- Covers the joint where a flexible probe leaves a handheld instrument, and leads the eye and the fingers from the wide body to the thin probe.
- Datum: the body's flat end face, on the probe's axis.
- The face is 22.4 × 19.2 mm.
- On it sits a knurled brass flange, 14 mm across, from 0 to 2.5 mm. This is the only thing to hold on to.
- Above the flange a plain brass barrel, 10 mm across, runs on. From 16 mm upward it wears a sleeve 11 mm across.
- It is pushed on along the axis before the probe is fitted, and is not removed again.
- It carries no load beyond handling; the barrel must be free to flex a little without splitting it.
- 50,000 a year, for a trade tool used in damp rooms.

Only the flange can hold this part, so the grip is all at the thick end. The bore there is 13.92 mm, 0.08 mm under the knurl, with a 0.3 mm lead-in at the mouth. Further up, the bore narrows until it clears the barrel by 0.2 mm a side at 10 mm, and by 0.05 mm at the very top, where a gap would show.

Outside it is a cone, 18.4 mm across at the body and 12 mm at the sleeve, over 16 mm. The wide end stays inside the 19.2 mm face, and the thin end just covers the sleeve's edge.

It is injection moulded in ABS, and the cone is its own draft. Eight flutes of 1 mm radius start 4.3 mm up, above the gripping ring, and fade out toward the thin end. They are open that way, so the mould needs no slides. At their deepest they leave about 1.2 mm of wall.

The model, in FreeCAD:

```python
"""Collar."""

import FreeCAD as App
import Part
from FreeCAD import Vector

COLLAR = (18.4, 12, 16)  # base, top, height
FLUTES, FLUTE, FLUTE_START, FLUTE_LEAN = 8, 2, 4.3, 7
FERRULE = 10
FLANGE = (14, 2.5)
KNURL_FIT = 0.08

base, top, high, seat = COLLAR[0] / 2, COLLAR[1] / 2, COLLAR[2], (FLANGE[0] - KNURL_FIT) / 2
flute = Part.makeCylinder(FLUTE / 2, high)
flute = flute.makeFillet(0.4 * FLUTE, [e for e in flute.Edges if e.BoundBox.ZMax < 0.01])
flute = flute.rotated(Vector(0, 0, 0), Vector(0, 1, 0), -FLUTE_LEAN)
flute = flute.translated(Vector(base - 0.85, 0, FLUTE_START))

# It grips the root's flange with its thick end, and clears the barrel
profile = [(base, 0), (top, high), (FERRULE / 2 + 0.05, high), (FERRULE / 2 + 0.2, high - 6), (base - 3, FLUTE_START),
           (seat, FLANGE[1] + 0.3), (seat, 0.4), (seat + 0.3, 0)]
wire = Part.makePolygon([Vector(x, 0, z) for x, z in profile + profile[:1]])
collar = Part.Face(wire).revolve(Vector(0, 0, 0), Vector(0, 0, 1), 360)
for i in range(FLUTES):
    collar = collar.cut(flute.rotated(Vector(0, 0, 0), Vector(0, 0, 1), i * 360 / FLUTES))

result = collar
Part.show(result)
```
